We need a threaded seat for the openings of a drilling rig's fuel and oil tanks. Two seats take drain plugs underneath, and one takes a sight glass on the oil tank's back wall.

The tank walls are 4.76 mm steel with a 22 mm hole at each place; the seat goes on the outside. Both fittings have an M18 × 1.5 thread. The plug's thread is 18 mm long under a 23 mm collar, and the glass's is 12 mm long under a 26 mm collar. Each collar seals on the seat's outer face. At the drains, the deck under the tank has an 80 mm hole round the same axis, through which the plug is reached.

Pressure is only the head of about 0.6 m of liquid, but plugs are opened at every oil change, often roughly. Make 180 a year.

Leaks and worn threads matter here; pressure does not. The seat is a plain ring turned from S355 bar, which can be welded all round to the tank wall.

It is 19.05 mm thick. The plug's 18 mm of thread is then engaged over its whole length, and its tip does not stand into the tank. The M18 × 1.5 thread goes right through, so the tank drains through it and no chips stay in a blind hole.

The outside diameter is 54 mm, three times the thread. That leaves an 18 mm wall, which keeps the weld away from the thread and from the sealing face: even the 26 mm collar has 14 mm of flat steel round it. In the deck's 80 mm hole, 13 mm stays free all round. One ring serves both fittings.

The part in CadQuery (millimetres):

```python
"""Tank boss."""

import cadquery as cq

T19 = 19.05

d = 18
t = T19

result = cq.Workplane("XY").circle(3 * d / 2).circle(d / 2).extrude(t)
```
